At a robot's elbow the cable conduit ends and its leads fan out. Please design the holder for that place.

Datum: midway between two M5 threads, 22 mm apart across the arm, in a milled flat. x runs rearward along the arm, z away from the flat. The flat ends at about x = 20; behind it lies a fixed round drive flange of 53.5 mm radius, its axis 58 below the flat.

The conduit must arrive from the rear, about 100 mm behind the screws, in an M40 fitting that stands out 38, with a nut 46 across flats. Beside it go four M12 air unions with nuts 14 across flats. A clamp for a 20 mm bundle, with an M5 screw 17 from the bundle's axis, must hold the leads in line with the fitting. Someone may tug the conduit with 50 N in any direction. Visible, indoors; 50 a year.

One bend does it: a foot on the flat and a wall across the conduit's path. I laser cut 3.04 mm stainless 304, which needs no paint, bend it at 4 mm inside radius and tumble it.

The wall stands 100 mm behind the screws and is 98 × 68 mm. The conduit's 40.3 mm hole is 36 above the flat, so the nut's corners, 26.6 from its middle, stay above the bend. The unions sit in pairs 38 to each side, clear of that nut and of the edges.

The foot stays flat to pass over the drive flange with 4.5 mm to spare. It narrows from 98 to 40 mm at the screws. There a 50 N tug at the fitting's mouth, 141 mm out, bends the 29 mm of metal between and beside the holes: 50 × 141 / (29 × 3.04²/6) = 158 MPa, under the sheet's yield of about 210.

The clamp's hole is 17 mm off the centre line, which puts the bundle in line with the fitting.

CAD program (build123d, mm):

```python
"""Elbow bracket."""

import math
from types import SimpleNamespace as Sizes
from build123d import *

CLEARANCE = {2.5: 2.9, 3: 3.4, 4: 4.5, 5: 5.5, 6: 6.6, 8: 9, 10: 11}
THICK_PLATE = 3.04
BRACKET_SCREWS = [(0, -11), (0, 11)]
TRUNK = 20
CONDUIT = Sizes(d=35, bore=29, thread=40, across=46, long=38, nut=(46, 5), grams=45)
CLIPS = {8: Sizes(m=5, wide=12, t=0.8, liner=1.5, reach=12.5, grams=(4.9, 0.9)), 16: Sizes(m=5, wide=12, t=0.8, liner=1.5, reach=14.5, grams=(6.8, 1.7)),
         20: Sizes(m=5, wide=12, t=0.8, liner=1.5, reach=17, grams=(7.7, 2.1)), 29: Sizes(m=5, wide=12, t=0.8, liner=1.5, reach=22, grams=(10.7, 3)),
         35: Sizes(m=6, wide=15, t=1, liner=1.8, reach=26.5, grams=(18.4, 4.7))}


def outline(circles, inset=0):
    """A face whose edge runs anticlockwise round circles (x, y, r) on their common tangents; a negative r is a hollow."""
    rings = [(x, y, r - inset) for x, y, r in circles]
    pairs = list(zip(rings, rings[1:] + rings[:1]))
    ways = [math.atan2(b[1] - a[1], b[0] - a[0]) + math.asin((a[2] - b[2]) / math.dist(a[:2], b[:2])) for a, b in pairs]
    on = lambda c, t: (c[0] + c[2] * math.sin(t), c[1] - c[2] * math.cos(t))
    with BuildSketch(mode=Mode.PRIVATE) as shape:
        with BuildLine():
            for k, (a, b) in enumerate(pairs):
                turn = (ways[k] - ways[k - 1]) % math.tau - (math.tau if a[2] < 0 else 0)
                if a[2]:
                    ThreePointArc(on(a, ways[k - 1]), on(a, ways[k] - turn / 2), on(a, ways[k]))
                Line(on(a, ways[k]), on(b, ways[k]))
        make_face()
    face = shape.face()
    return face if face.normal_at().Z > 0 else -face


UNION_THREAD = 12
BRACKET_BEND, BRACKET_NOSE, BRACKET_CORNER = 4, 9, 8
BRACKET_GLAND, BRACKET_UNIONS, BRACKET_CLIP = (0, 36), [(y, z) for y in (-38, 38) for z in (24, 46)], (30, -CLIPS[TRUNK].reach)
ELBOW_BRACKET = Sizes(long=100, wide=98, high=68, foot=[(76, 39, 10), *((x, y, BRACKET_NOSE) for x, y in BRACKET_SCREWS[::-1]), (76, -39, 10)],
                      foot_holes=[*BRACKET_SCREWS, BRACKET_CLIP], wall_holes=[([BRACKET_GLAND], CONDUIT.thread + 0.3), (BRACKET_UNIONS, UNION_THREAD + 0.3)])


def bracket_foot(b):
    """The foot in the flat, up to the bend."""
    with BuildSketch(mode=Mode.PRIVATE) as plan:
        add(outline([(b.long - BRACKET_BEND, -b.wide / 2, 0), (b.long - BRACKET_BEND, b.wide / 2, 0), *b.foot]))
        with Locations(*b.foot_holes):
            Circle(CLEARANCE[5] / 2, mode=Mode.SUBTRACT)
    return plan.sketch


def bracket_wall(b):
    """The wall in the flat, from the bend up."""
    half, low, r = b.wide / 2, THICK_PLATE + BRACKET_BEND, BRACKET_CORNER
    with BuildSketch(mode=Mode.PRIVATE) as plan:
        add(outline([(-half, low, 0), (half, low, 0), (half - r, b.high - r, r), (r - half, b.high - r, r)]))
        for points, d in b.wall_holes:
            with Locations(*points):
                Circle(d / 2, mode=Mode.SUBTRACT)
    return plan.sketch


b = ELBOW_BRACKET

t, r = THICK_PLATE, BRACKET_BEND
with BuildPart() as part:
    extrude(bracket_foot(b), t)
    with BuildSketch(Plane.XZ), Locations((b.long - r, t + r)):
        Circle(r + t)
        Circle(r, mode=Mode.SUBTRACT)
        Rectangle(r + t, r + t, align=(Align.MIN, Align.MAX), mode=Mode.INTERSECT)
    extrude(amount=b.wide / 2, both=True)
    extrude(Plane.YZ.offset(b.long) * bracket_wall(b), t, dir=(1, 0, 0))

result = part.part
```
